A walking toy pushes itself along on small wheels that lock when they try to roll back. At that moment the tyre alone keeps the foot from sliding.

- Fits on a plastic drum, 10 mm across and 6.6 mm wide, with a toothed rim of 11.2 mm on one side.
- Outside diameter once fitted: 14 to 14.6 mm. The opening in the foot is 14.8 mm long.
- Carries about 1 N and must hold a backward push of 0.4 N on smooth wood, tile or laminate.
- Must not creep round on the drum, and goes on by hand without cement.
- Leaves no marks on floors.
- 800,000 a year, four per toy.

Holding 0.4 N under a load of 1 N takes a friction of at least 0.4. Hard plastic on a smooth floor doesn't reach that reliably; natural rubber does, with room for some dust.

The tyre is a plain ring with a 9.4 mm bore, so the 10 mm drum stretches it. At about 4.5% mean strain and a modulus of 2 MPa, the 2.3 × 6 mm section pulls with 1.2 N. That presses it on the drum with 2π × 1.2 = 8 N, and at a friction of 0.5 it resists about 4 N there. That is 4 × 5/7.2 = 2.8 N at the floor, seven times the push.

Moulded 14 mm across, it grows by roughly 0.4 mm when fitted and still clears the opening. Its 6 mm width leaves 0.6 mm of the drum free, so it needn't rub on the toothed rim. The outer edges are rounded by 0.5 mm.

It is pressed in a mould that parts round its middle. Whether it marks floors depends on the compound and has to be tested.

The model, in CadQuery:

```python
"""Tyre."""

import cadquery as cq

WHEEL_D = 14
DRUM_D = 10
TYRE_W = 6
TYRE_STRETCH = 0.6


def make_tyre():
    """Drawn as moulded; it is stretched onto the drum."""
    hole = DRUM_D - TYRE_STRETCH
    return (
        cq.Workplane("XY")
        .circle(WHEEL_D / 2)
        .circle(hole / 2)
        .extrude(TYRE_W)
        .edges(cq.selectors.RadiusNthSelector(-1))
        .fillet(0.5)
    )


result = make_tyre()
```
